Background: on a drone's rear arms, this part closes the motor pod from below. Datum: tube axis z = 0, motor axis x = 0, outward +x.

- It meets a 45 mm wide metal mount at z = 0.2, up to x = 25. M3 x 12 screws enter the mount from below at (19.5, ±18.3) and (-38.5, ±19).
- A 30 mm tube ends at x = -42; its clamp ends at x = -48.
- Controller sockets reach down to z = -11.3.
- A light board, 37 x 18 x 1.6 mm, stands upright with its inner face at x = 29.5 and its top at z = 16.8.
- A lens, 27.8 x 11.8 mm with a 25.4 x 9.4 spigot 1.5 mm long, seats at x = 36, z = -5, long side upright.
- The motor, 74 mm across, begins at z = 17.
- No structural load; rain gets in. 200 a year.

With no load to carry, this is a thin housing, and its shape follows what lies inside. Under the controller the floor is 1.5 mm thick, 17 mm below the tube's axis. At the outer end it drops to 26 mm to make room for the upright light board. The outside starts to drop at x = 11, ahead of the room inside, which deepens only from x = 12.5; that keeps at least 1.5 mm of floor throughout. With the outside dropping from x = 13, the floor would thin to 0.6 mm there, too little for a sound powder print. The board slides down into grooves with 0.15 mm a side, and the motor above then keeps it in.

The outer end is trimmed to 37.5 mm radius, just outside the motor, and has a stepped slot for the lens. At the other end a short half collar passes under the tube and stops 0.2 mm from the clamp. Screw heads sit in wells, 6 mm below the axis, which leaves nearly 6 mm of thread in the mount.

Water collects in the deep end, so a 2.5 mm drain is placed there, at x = 24. Grooves, wells and steps face several ways, which suits printing in PA12 powder.

The part in FreeCAD (millimetres):

```python
"""Pod cover."""

import math
import FreeCAD as App
import Part
from FreeCAD import Vector

CLEAR = {2: 2.4, 2.5: 2.9, 3: 3.4, 4: 4.5}  # clearance holes, ISO 273
TUBE_D = 30
POD_START, POD_BODY, POD_END = -96, -43, 25
POD_W, SLEEVE_R, EAR_H, SPLIT = 45, 17, 6, 0.2
CLAMP_SEAT, CLAMP_WELL_D, CAP_END = 6, 5.9, -48
SCALLOP_R = 3.3
SIDE_PANEL, SIDE_PANEL_DEPTH = (-16, 13), 1
BLEND_R = 26
SEAT_Z = SLEEVE_R
POCKET_X = (-34, 23)
POCKET_W = 40
POCKET_NECK = 29
LUG_Z = 10
COVER_SCREWS = [(19.5, 18.3), (-38.5, 19)]
POD_DRAIN_X, POD_DRAIN_D = 24, 2.5  # in the rear covers
COVER_ROWS = [(POD_BODY, 45, 34, 16.5), (-34, 45, 34, 9), (11, 45, 34, 9), (20, 45, 52, 20), (39, 40, 52, 19)]  # x, width, height, corner
COVER_ROOM_X = (-34, 13)  # under the controller; the outside drops before the room ends, so that the floor stays thick enough
COVER_WALL, COVER_FLARE = 1.5, 28
LENS_L = 28
LENS_W = 12
LENS_Z = -5
LENS_X = 36
LIGHT_X = 29.5
LIGHT_L = 37
LIGHT_W = 18
BOARD_T = 1.6
MOTOR_D = 74
BOTH = (-1, 1)
FAR = 400  # longer than any cut


def block(x0, x1, y0, y1, z0, z1):
    corner = Vector(min(x0, x1), min(y0, y1), min(z0, z1))
    return Part.makeBox(abs(x1 - x0), abs(y1 - y0), abs(z1 - z0), corner)


def bore(x, y, z, d, depth):
    """A round bore that runs down from its place."""
    return Part.makeCylinder(d / 2, depth, Vector(x, y, z), Vector(0, 0, -1))


def line(a, b):
    return Part.LineSegment(a, b).toShape()


def arc(a, b, c):
    return Part.Arc(a, b, c).toShape()


def slot(middle, along, across):
    """A slot's face: along is half its straight length, across half its width."""
    a, b = middle - along, middle + along
    tip = along * (across.Length / along.Length)
    return Part.Face(Part.Wire([
        line(a - across, b - across),
        arc(b - across, b + tip, b + across),
        line(b + across, a + across),
        arc(a + across, a - tip, a - across),
    ]))


COVER_HOLES = [(x, side * y) for x, y in COVER_SCREWS for side in BOTH]


def side_panels():
    """A sunk panel in each flank."""
    straight = SIDE_PANEL[1] - SIDE_PANEL[0] - 2 * SCALLOP_R
    panels = []
    for side in BOTH:
        middle = Vector(sum(SIDE_PANEL) / 2, side * (POD_W / 2 + SCALLOP_R - SIDE_PANEL_DEPTH), -LUG_Z)
        panel = slot(middle, Vector(straight / 2, 0, 0), Vector(0, SCALLOP_R, 0))
        panels.append(panel.extrude(Vector(0, 0, 2 * LUG_Z)))
    return panels


EAR_ANGLE = math.atan2(EAR_H, POD_W / 2) + math.acos(SLEEVE_R / math.hypot(EAR_H, POD_W / 2))  # where the flank leaves the sleeve's round back


def under_sleeve(x):
    """Across the pod at x: all that lies under the sleeve's back and flanks."""
    y, z = SLEEVE_R * math.cos(EAR_ANGLE), SLEEVE_R * math.sin(EAR_ANGLE)
    wide, bottom = POD_W / 2 + 2, SLEEVE_R + BLEND_R - 1
    low = EAR_H - 2 / math.tan(EAR_ANGLE)
    back = arc(Vector(x, y, -z), Vector(x, 0, -SLEEVE_R), Vector(x, -y, -z))
    points = [(-y, -z), (-wide, -low), (-wide, -bottom), (wide, -bottom), (wide, -low), (y, -z)]
    points = [Vector(x, py, pz) for py, pz in points]
    return Part.Face(Part.Wire([back] + [line(a, b) for a, b in zip(points, points[1:])]))


def make_sleeve():
    """The end of the cover that closes round the tube."""
    start = CAP_END + SPLIT
    sleeve = block(start, POD_BODY + 2, -POD_W / 2, POD_W / 2, SPLIT - SLEEVE_R - 1, SPLIT)
    for side in BOTH:
        y = side * (SLEEVE_R + SPLIT)
        scallop = block(start - 10, POD_BODY, y, y + side * 20, -FAR, FAR)
        corner = [e for e in scallop.Edges
                  if abs(e.CenterOfMass.x - POD_BODY) < 0.01 and abs(e.CenterOfMass.y - y) < 0.01]
        sleeve = sleeve.cut(scallop.makeFillet(SCALLOP_R, corner))
    return sleeve.cut(under_sleeve(POD_START).extrude(Vector(FAR, 0, 0)))


def rounded_section(x, width, height, corner):
    """A rounded rectangle across the pod at x."""
    y, z = width / 2, height / 2
    k = corner * (1 - math.sqrt(0.5))
    corners = [
        [(y, z - corner), (y - k, z - k), (y - corner, z)],
        [(corner - y, z), (k - y, z - k), (-y, z - corner)],
        [(-y, corner - z), (k - y, k - z), (corner - y, -z)],
        [(y - corner, -z), (y - k, k - z), (y, corner - z)],
    ]
    corners = [[Vector(x, py, pz) for py, pz in points] for points in corners]
    edges = []
    for i, points in enumerate(corners):
        edges.append(arc(*points))
        edges.append(line(points[2], corners[(i + 1) % 4][0]))
    return Part.Wire(edges)


def cover_loft(rows, wall=0):
    sections = [rounded_section(x, width - 2 * wall, height - 2 * wall, corner - wall)
                for x, width, height, corner in rows]
    return Part.makeLoft(sections, True, True)


def make_flare(x, top):
    """The end flares out to the motor."""
    foot = COVER_ROWS[-1][1] / 2 - 1
    out, up = COVER_FLARE - foot, top + 2
    radius = (out ** 2 + up ** 2) / (2 * out)
    half = math.asin(up / radius) / 2
    mid_y, mid_z = foot + radius * (1 - math.cos(half)), -2 + radius * math.sin(half)
    face = Part.Face(Part.Wire([
        arc(Vector(x, foot, -2), Vector(x, mid_y, mid_z), Vector(x, COVER_FLARE, top)),
        line(Vector(x, COVER_FLARE, top), Vector(x, -COVER_FLARE, top)),
        arc(Vector(x, -COVER_FLARE, top), Vector(x, -mid_y, mid_z), Vector(x, -foot, -2)),
        line(Vector(x, -foot, -2), Vector(x, foot, -2)),
    ]))
    return face.extrude(Vector(COVER_ROWS[-1][0] - x, 0, 0))


def motor_outline(top):
    """All that may lie under the motor and behind it."""
    r = MOTOR_D / 2 + 0.5
    face = Part.Face(Part.Wire([
        arc(Vector(0, -r, top), Vector(r, 0, top), Vector(0, r, top)),
        line(Vector(0, r, top), Vector(-FAR, r, top)),
        line(Vector(-FAR, r, top), Vector(-FAR, -r, top)),
        line(Vector(-FAR, -r, top), Vector(0, -r, top)),
    ]))
    return face.extrude(Vector(0, 0, -FAR))


def lens_slot(x, less=0):
    face = slot(Vector(x, 0, LENS_Z), Vector(0, 0, (LENS_L - LENS_W) / 2), Vector(0, (LENS_W - less) / 2, 0))
    return face.extrude(Vector(10, 0, 0))


def make_front_pod_cover():
    """Lid of the speed controller and housing of the light. It closes on the mount and carries no load; on the front pods it lies on top, and has no drain."""
    face, top = POD_END + SPLIT, SEAT_Z - SPLIT
    cover = cover_loft(COVER_ROWS).fuse(make_sleeve()).removeSplitter()
    cover = cover.cut(block(-FAR, face, -FAR, FAR, SPLIT, FAR))
    cover = cover.fuse(make_flare(face, top)).removeSplitter()
    cover = cover.common(motor_outline(top))

    cuts = side_panels()
    cuts.append(Part.makeCylinder((TUBE_D + 0.4) / 2, POCKET_X[0] + 5 - POD_START, Vector(POD_START, 0, 0), Vector(1, 0, 0)))
    cuts.append(cover_loft([(x, POCKET_W + 2 * COVER_WALL, *COVER_ROWS[1][2:]) for x in COVER_ROOM_X], COVER_WALL))
    neck = cover_loft([(12, POCKET_NECK, 30, 8), (20, POCKET_NECK, 47, 13), (LIGHT_X - 2, POCKET_NECK, 47, 13)])
    cuts.append(neck.common(block(0, FAR, -FAR / 2, FAR / 2, SPLIT - FAR, SPLIT)))
    cuts.append(block(POD_END - 2, LENS_X - 2, 2 - LIGHT_W / 2, LIGHT_W / 2 - 2, top - LIGHT_L + 1, SEAT_Z))
    for side in BOTH:
        cuts.append(block(face + 1.5, LIGHT_X + 2, side * (LIGHT_W / 2 + 1.5), side * (LIGHT_W / 2 + 9), -14, SEAT_Z))
    cuts.append(block(LIGHT_X - 0.1, LIGHT_X + BOARD_T + 0.1, -LIGHT_W / 2 - 0.15, LIGHT_W / 2 + 0.15, top - LIGHT_L, SEAT_Z))  # grooves for the light board
    cuts.append(lens_slot(LENS_X))
    cuts.append(lens_slot(LENS_X - 3, 2.4))
    for x, y in COVER_HOLES:
        cuts.append(bore(x, y, FAR, CLEAR[3], 2 * FAR))
        cuts.append(bore(x, y, -CLAMP_SEAT, CLAMP_WELL_D, 30))
    for tool in cuts:
        cover = cover.cut(tool)
    return cover


def make_pod_cover():
    """On the rear pods it lies below, and is drained."""
    return make_front_pod_cover().cut(bore(POD_DRAIN_X, 0, 0, POD_DRAIN_D, FAR))


result = make_pod_cover()
Part.show(result)
```
